At the outlet of a miniature solenoid valve, one part must carry the plastic valve seat, close the guide tube and lead the liquid into a plastic coupling. Take the end face of the guide tube as datum; inward is toward the armature.

- The guide tube is 2.0 mm in bore and 2.3 mm outside. This part closes it leak-tight and stops against its end.
- The seat is a PEEK plug, Ø1.365 mm over a 0.9 mm length, with a 0.5 mm bore. Its shoulder lies flush with this part's inner end, 2.0 mm inward. Joining heat must not reach it.
- Outward, a Ø3.35 mm recess surrounds the part.
- The coupling's sealing bore is Ø1.4 mm and 1 mm long, with its floor 2.8 mm outward. Before it lies a Ø1.7 mm socket, starting 0.75 mm outward.
- Magnetic parts surround the guide tube; this part must not attract the armature.
- Isopropanol flux, 8 bar. Make 3,000 a year.

A magnetic holder would pull the armature toward the seat, against opening. 316L avoids that, welds to the guide tube and resists the flux. The part is turned from bar.

A Ø1.99 mm spigot, 2 mm long, slides into the tube. A Ø3.3 mm flange, 0.6 mm thick, stops on the tube's end and centres in the recess. The laser seam is made there. The seat's pocket is only 0.9 mm deep, so 1.1 mm of spigot separates the plug from the seam's plane.

The pocket is bored to 1.35 mm, which grips the plug with 0.015 mm of interference, about 1%.

Outward a Ø1.6 mm stub enters the coupling's socket with 0.05 mm a side for epoxy. It ends in a plain Ø1.42 mm nose, 1.2 mm long and 0.02 mm tight in the sealing bore. Chamfers of 0.1 mm lead in spigot, plug and nose. A 0.5 mm bore runs through, matching the seat.

CAD program (build123d, mm):

```python
"""Seat holder; z = 0 is its inner end, 2 mm inward of the guide tube's end face, and +Z points outward.

SHELL_Z, BUSH_TOP, FLANGE_Z, HOLDER_Z and OUTLET_TOP are heights in the whole valve.
"""

from build123d import *

SHELL_L = 22.7
SHELL_Z = 14.7
CAP_T = 0.5
LEAD_IN = 0.1
RECESS_DEPTH = 2.9
TUBE_D = 1.6
OUTLET_TOP = 44.4
SOCKET_FLOOR = 6.6
NOSE_D, NOSE_L = 1.42, 1.2  # the plain nose seals in the coupling's 1.4 mm bore, straining the PEEK 1.4%
SPIGOT_D = 1.99  # slides into the guide tube without stretching it
FLANGE_D, FLANGE_T, HOLDER_SPIGOT_L = 3.3, 0.6, 2  # the spigot keeps the seat away from the seam
SEAT_POCKET = 1.35
SEAT_SUNK = 0.9
SEAT_BORE = 0.5
BUSH_TOP = SHELL_Z + SHELL_L + CAP_T
FLANGE_Z = BUSH_TOP - RECESS_DEPTH
HOLDER_Z = FLANGE_Z - HOLDER_SPIGOT_L
HOLDER_L = OUTLET_TOP - SOCKET_FLOOR - HOLDER_Z
UP = (Align.CENTER, Align.CENTER, Align.MIN)


def rims(part, d, *heights):
    """The round edges of diameter d at these heights."""
    return [edge for edge in part.edges().filter_by(GeomType.CIRCLE)
            if abs(edge.radius - d / 2) < 1e-4 and any(abs(edge.arc_center.Z - z) < 1e-4 for z in heights)]


with BuildPart() as holder:
    Cylinder(SPIGOT_D / 2, HOLDER_SPIGOT_L, align=UP)
    with Locations((0, 0, HOLDER_SPIGOT_L)):
        Cylinder(FLANGE_D / 2, FLANGE_T, align=UP)
    Cylinder(TUBE_D / 2, HOLDER_L - NOSE_L, align=UP)
    Cylinder(NOSE_D / 2, HOLDER_L, align=UP)
    Cylinder(SEAT_POCKET / 2, SEAT_SUNK, align=UP, mode=Mode.SUBTRACT)
    chamfer(rims(holder, SPIGOT_D, 0) + rims(holder, SEAT_POCKET, 0) + rims(holder, NOSE_D, HOLDER_L), LEAD_IN)
    Hole(SEAT_BORE / 2)

result = holder.part
```
